This piece anchors the live contact of a 36 kV socket in its cast resin wall. Measure from its outer face, on the contact's axis.

- A 10 mm copper bar lies on the face, clamped by an M16 screw that reaches 26 mm deep and is tightened to 140 Nm, about 44 kN.
- The resin round it is 72 mm across and 66 mm deep; leave at least 8 mm of it everywhere.
- A second threaded insert comes within 32 mm of the axis.
- Three 4 mm copper wires are soldered in from the sides, 34 mm below the face and 120° apart. They position a screen in the mould.
- Loads: 10 kN sideways at the face, or 150 Nm of tilt in a fault.
- Resin is injected round it, hot and under pressure, and must stay out of the thread.

Quantity: 6,000 a year.

The 44 kN clamp and the tidy thread suggest brass, turned from bar; it also takes solder well.

The face is 45 mm across, which clears the neighbouring insert by nearly 10 mm and gives the bar a broad metal seat. Below the 4 mm collar the shank is 39 mm, knurled against the tightening torque, with a groove 1 mm deep against pulling. At 52 mm long it leaves 14 mm of resin behind. Over the 48 mm of shank, 10 kN presses the resin at about 5 MPa on average and some four times that near the face, which filled epoxy bears in compression.

The M16 thread runs 34 mm deep, 8 mm past the screw's tip, and the hole ends blind with over 9 mm of brass below it.

Three sockets, 4.1 mm across and 8 mm deep, are drilled in a jig so that the wires come out at true angles. Their points stop about 2 mm short of the thread, so neither solder nor resin can get through. The buried end is rounded to 5 mm, because it is live.

CAD program (OpenSCAD, mm):

```openscad
// Contact insert.

$fn = 96;

SEAT_Z = 236;
// diameter, length, thread, pitch, thread depth, drill depth, end radius
CONTACT_INSERT = [45, 52, 16, 2, 34, 40, 5];
COLLAR = 4;
COLLAR_STEP = 3;
GROOVE_W = 9;
GROOVE_DEPTH = 1;
DRILL_ANGLE = 140;
JIG_DRILL_ANGLE = 118;
CHAMFER = 0.5;
WIRE_D = 4;
LEAD_Z = 202;
LEAD_SOCKET = 8;
JOINT_PLAY = 0.1;  // for solder
LEAD_ANGLES = [60, 180, 300];  // to pass the second insert, which lies at 0
eps = 0.01;

// A knurled slug below z = 0, with a sealing collar, an anchor groove and a rounded end.
module insert_blank(size) {
    d = size[0];
    length = size[1];
    end_r = size[6];
    body_r = d / 2 - COLLAR_STEP;

    rotate_extrude()
        difference() {
            union() {
                hull() {
                    translate([0, -length]) square([body_r - end_r, length]);
                    translate([0, end_r - length]) square([body_r, length - end_r]);
                    translate([body_r - end_r, end_r - length]) circle(end_r);
                }
                translate([0, -COLLAR]) square([d / 2, COLLAR]);
            }
            translate([body_r - GROOVE_DEPTH, -COLLAR - GROOVE_W])
                square([GROOVE_DEPTH + eps, GROOVE_W]);
        }
}

// A blind hole below z = 0, with the drill's point.
module drilled(d, depth, angle = DRILL_ANGLE) {
    rotate_extrude()
        polygon([
            [0, eps],
            [0, -depth - d / 2 / tan(angle / 2)],
            [d / 2, -depth],
            [d / 2, eps]
        ]);
}

module make_insert(size) {
    thread = size[2];
    pitch = size[3];
    thread_depth = size[4];
    drill_depth = size[5];

    difference() {
        insert_blank(size);
        drilled(thread - pitch, drill_depth);
        translate([0, 0, -thread_depth])
            cylinder(d = thread, h = thread_depth + eps);
        translate([0, 0, -CHAMFER])
            cylinder(r1 = thread / 2, r2 = thread / 2 + CHAMFER + eps, h = CHAMFER + eps);
    }
}

difference() {
    make_insert(CONTACT_INSERT);
    for (a = LEAD_ANGLES)
        rotate([0, 0, a])
            translate([CONTACT_INSERT[0] / 2 - COLLAR_STEP, 0, LEAD_Z - SEAT_Z])
                rotate([0, 90, 0])
                    drilled(WIRE_D + JOINT_PLAY, LEAD_SOCKET, JIG_DRILL_ANGLE);
}
```
